- Left-hand bearing for a drone's tilting nose camera, hung under the body.
- Datum: tilt axis at this piece's inner face; z outward, y up, x to the tail. Sizes in mm.
- Camera axle: diameter 2.5, reaching z 2.5. A rubber ring, 2.5 inside with 0.8 cord, must drag on it.
- Camera stop pin: oval 1.2 x 2.2, the long way across its radius, 3.7 from the axis, reaching z 1.3. It points down when the view is level and to the tail when the view is straight down; both are end stops.
- Body underside at y 6.5, 1.0 thick. One 1.4 x 4 screw comes down at x 0, z 1.55. A slot there spans x 1.7 to 3.0 and z -0.1 to 3.2.
- Body wall at x 5.75, at axle height.
- Finger loads and crashes.
- 200,000 left-hand pieces a year.

A single screw would let the bearing swivel, so a small key beside the neck enters the body's slot and fixes its direction.

- The shape is a cup, 11.2 mm across and 3.8 mm deep. That leaves about 0.15 mm to the body wall at axle height.
- The axle runs in a 2.7 mm bore, closed on the outside by a 1.0 mm wall.
- The ring sits in a recess 3.8 mm across and 1.0 mm deep. Over its cord it measures 4.1 mm, so the recess squeezes it on the axle and the view stays where it is set.
- Two ribs inside the cup meet the pin, one at level and one at straight down.
- ABS, injection moulded, opening along the axle. Only the 1.15 mm screw pilot in the neck runs across that direction and needs a side pin. The screw grips it over 3 mm.

CAD program (build123d, mm):

```python
"""Left cheek. A cup on the camera's axle: z points outward, y up, x to the tail."""

import math
from build123d import *

WALL = 1.0
DRAFT, RIB_DRAFT = 1.0, 0.6
PLAY = 0.1                                  # each side of a spigot
PILOT_D = 1.15
SHORT_SCREW = 4
SPLIT = 23.5
CAMERA_Z = 17
AXLE_D = 2.5
RING_SEAT_D = 3.8
RING_SEAT_L = 1.0
STOP_PIN = (0.6, 1.1)
CHEEK_T = 3.8
CHEEK_R = 5.6
CHEEK_EDGE = 0.7
NECK_W = 3.4
CHEEK_BOSS_D = 5.7
NECK, NECK_SCREW = SPLIT - CAMERA_Z, (CHEEK_T - CHEEK_EDGE) / 2
KEY = (1.8, 2.9, 0.8)                       # from, to and height of the cheek's key


def tan(angle):
    return math.tan(math.radians(angle))


def oblong(x0, x1, y0, y1, z, radius=0.0):
    with BuildSketch(Plane.XY.offset(z)) as sketch:
        with Locations(((x0 + x1) / 2, (y0 + y1) / 2)):
            Rectangle(abs(x1 - x0), abs(y1 - y0))
        if radius:
            fillet(sketch.vertices(), radius)
    return sketch.sketch


def drafted(sketch, z, draft=DRAFT):
    """A level sketch drawn up or down to height z, narrowing on the way."""
    base = sketch.face().center().Z
    with BuildPart() as prism:
        extrude(sketch, amount=abs(z - base), dir=(0, 0, 1), taper=draft)
        if z < base:
            mirror(about=Plane.XY.offset(base), mode=Mode.REPLACE)
    return prism.part


def rib(x0, x1, y0, y1, z0, z1, mode=Mode.ADD, draft=RIB_DRAFT, radius=0.0):
    """A block or pocket that narrows from z0 to z1."""
    add(drafted(oblong(x0, x1, y0, y1, z0, radius), z1, draft), mode=mode)


def peg(d, z0, z1, mode=Mode.ADD, draft=RIB_DRAFT):
    """A post or hole that narrows from z0 to z1."""
    radii = [d / 2, d / 2 - abs(z1 - z0) * tan(draft)]
    with Locations((0, 0, (z0 + z1) / 2)):
        if draft:
            Cone(*(radii if z1 > z0 else radii[::-1]), abs(z1 - z0), mode=mode)
        else:
            Cylinder(d / 2, abs(z1 - z0), mode=mode)


def lead_in(d, z, way, size=0.3):
    """The chamfer at the mouth z of a bore that runs up (1) or down (-1)."""
    peg(d + 2 * size, z, z + way * (size + 0.1), Mode.SUBTRACT, 45)


inner = CHEEK_T - WALL
with BuildPart() as cheek:
    peg(2 * CHEEK_R, 0, CHEEK_T, draft=DRAFT)
    fillet(cheek.edges().group_by(Axis.Z)[-1], CHEEK_EDGE)
    peg(2 * (CHEEK_R - WALL), 0, inner, Mode.SUBTRACT, DRAFT)
    peg(CHEEK_BOSS_D, inner, 0)  # bearing, neck and stops
    with BuildSketch():
        with Locations((0, (NECK + 2) / 2)):
            Rectangle(NECK_W, NECK - 2)
        Polygon((0, CHEEK_R - 0.8), (KEY[1], CHEEK_R - 1.6), (KEY[1], NECK + KEY[2]), (KEY[0], NECK + KEY[2]), (KEY[0], NECK), (0, NECK), align=None)
    extrude(amount=CHEEK_T - CHEEK_EDGE)
    pin = STOP_PIN[1] + 0.01
    rib(-pin - WALL, -pin, -CHEEK_R + 0.5, -2, inner, 0, draft=0)
    rib(2, CHEEK_R - 0.5, pin, pin + WALL, inner, 0, draft=0)
    peg(AXLE_D + 2 * PLAY, 0, inner, Mode.SUBTRACT, 0)
    peg(RING_SEAT_D, 0, RING_SEAT_L, Mode.SUBTRACT, 0)  # seat of the 2.5 x 0.8 O-ring
    lead_in(RING_SEAT_D, 0, 1, 0.15)
    with BuildSketch(Plane.XZ.offset(-NECK)):
        with Locations((0, NECK_SCREW)):
            Circle(PILOT_D / 2)
    extrude(amount=SHORT_SCREW - WALL + 0.6, mode=Mode.SUBTRACT)

result = cheek.part
```
